A three-neck laboratory flask needs the upright neck that takes its condenser or stirrer guide. Depths are measured down the axis from the mouth.

- Bore: NS 29/32 to ISO 383, 29.2 mm at the mouth, narrowing 1 mm in 10 over 32 mm. Cones may be longer than that, so the bore below must leave them room.
- A joint clip, pushed on sideways with up to 20 N, hooks under a ledge 5 mm down, which must stand about 2 mm proud.
- At 57 mm it meets the flask's bulb: a round glass stub, 35 mm outside and 31 mm inside, cut square. The bulb's glass expands 3.3 × 10⁻⁶/K. The joint must be permanent and gas-tight, with no glue or gasket.
- A padded clamp grips the neck above that joint.
- Under full vacuum the stopper is drawn in with 68 N.
- Service from −80 to 250 °C, in solvents and acids.
- 5,000 a year.

The joint to the bulb settles the material: the same borosilicate glass 3.3, fused in a flame. The socket is tooled on a glass lathe from 35 mm tube with a 2 mm wall, so its end matches the stub as it comes.

The stopper acts as a wedge. Without friction, 68 N on the taper's 139 mm² ring presses outwards with 0.49 MPa. At the waist, 30.5 mm across, the wall is 2.25 mm and the hoop tension 0.49 × 13 / 2.25 = 2.8 MPa. Towards the mouth the wall thickens to about 3 mm.

A 39.5 mm bead, 5 mm high, stands 2.25 mm proud for the clip. The mouth has a 1.2 mm radius to lead cones in.

Below the taper a rounded shoulder opens to a 31 mm bore, which frees longer cones and lets the grinding tool run out. The straight shank gives the clamp its grip and keeps the flame 25 mm from the taper. The bore is ground last, after all heating.

CAD program (build123d, mm):

```python
"""Centre socket."""

from collections import namedtuple
from math import radians, tan
from build123d import *

WALL = 2  # of the bulb, its neck and the sockets' shanks
NECK_D = 35
SEAM_DEPTH = 57  # from the centre mouth to its butt seal, 25 below the taper and clear of the flame
Socket = namedtuple("Socket", "bore length bead_d top_d waist_d shank_d slope depth")
NS29 = Socket(29.2, 32, 39.5, 35, 30.5, NECK_D, 40, SEAM_DEPTH)  # NS 29/32
TAPER = 1 / 10  # on the diameter; the ground bore is the seal
BEAD_H = 5  # a joint clip hooks under the bead
BEAD_R = 1.2
BEAD_BLEND = 1  # radius under the bead
WAIST_BLEND = 2
SHOULDER_R = 5
LEAD_IN = 1.2  # fire-polished edge of the mouth


def small_end(size):
    """Diameter of the bore where the ground length ends."""
    return size.bore - TAPER * size.length


def corner(sketch, point):
    return sketch.vertices().sort_by_distance(point)[0]


def socket_section(size, stock=0):
    """Half section of a socket's wall, mouth at 0; stock is glass left in the bore for grinding."""
    def shoulder(from_r, to_r):
        return to_r, -size.length - (to_r - from_r) / tan(radians(size.slope))

    small_r, waist_r, shank_r = small_end(size) / 2, size.waist_d / 2, size.shank_d / 2
    mouth, throat = (size.bore / 2 - stock, 0), shoulder(small_r, small_r - stock)
    knee_in, knee_out = shoulder(small_r, shank_r - WALL), shoulder(waist_r, shank_r)
    end = [(r, -size.depth) for r in (shank_r - WALL, shank_r)]
    waist, under_bead = (waist_r, -size.length), (size.top_d / 2, -BEAD_H)
    bead = [(size.bead_d / 2, z) for z in (-BEAD_H, 0)]
    with BuildSketch() as section:
        Polygon(mouth, throat, knee_in, *end, knee_out, waist, under_bead, *bead, align=None)
        fillet([corner(section, point) for point in bead], BEAD_R)
        fillet(corner(section, under_bead), BEAD_BLEND)
        fillet(corner(section, waist), WAIST_BLEND)
        fillet(corner(section, knee_out), SHOULDER_R)
        fillet(corner(section, knee_in), SHOULDER_R - WALL)
        fillet(corner(section, mouth), LEAD_IN + stock)
    return section.sketch


with BuildPart() as socket:
    with BuildSketch(Plane.XZ):
        add(socket_section(NS29))
    revolve()

result = socket.part
```
